An emergency stop button on a robot's side must not stick out where it would catch on doorways, yet a palm must find it at once. Design the recess that holds it.

The side panel is 1.5 mm steel sheet with a round hole of 84 mm; your part goes in from behind. Depths count inward from the panel's inner face. The button has a 22 mm threaded barrel and, with the 2 mm base of its guard collar, stands 30 mm high. The collar widens to 74 mm at 26 mm above its seat. A contact block, 40 mm square, screws on from behind.

Expect hard blows by hand. The panel is painted with your part in place. 100 a year.

The recess is a round cup, and at 100 a year I turn it from S235 bar, which welds to the panel. A drawn cup would need a press tool.

Its seat lies 30 mm deep, so the button's top ends level with the panel's inner face and 1.5 mm inside the outer one. The inside is 76 across, which leaves 1 mm round the collar's mouth. Wall and floor are 3 mm thick, stiff enough for a blow, and a 22.4 hole passes the barrel.

At the mouth, a spigot of 83.2 fills the panel's hole and ends flush outside. A flange 88 across and 2.5 thick lies against the back of the sheet, sets the depth and gives the weld its edge. The inner rim is chamfered by 1 mm for the hand.

The model, in CadQuery:

```python
"""Stop well. The recess of the stop button, with a 22 mm hole to IEC 60947-5-1."""

import cadquery as cq

SHEET = 1.5
STOP_D, STOP_DEEP = 84, 30
CHAMFER = 1

r, deep = STOP_D / 2, STOP_DEEP

# Turned outline through (r, z)
well = (
    cq.Workplane("XZ")
    .polyline([
        (11.2, -deep - 3),
        (r - 1 - CHAMFER, -deep - 3),
        (r - 1, -deep - 3 + CHAMFER),
        (r - 1, -2.5),
        (r + 2, -2.5),
        (r + 2, 0),
        (r - 0.4, 0),
        (r - 0.4, SHEET),
        (r - 4 + CHAMFER, SHEET),
        (r - 4, SHEET - CHAMFER),
        (r - 4, -deep),
        (11.2, -deep),
    ])
    .close()
    .revolve(360, (0, 0, 0), (0, 1, 0))
)

result = well
```
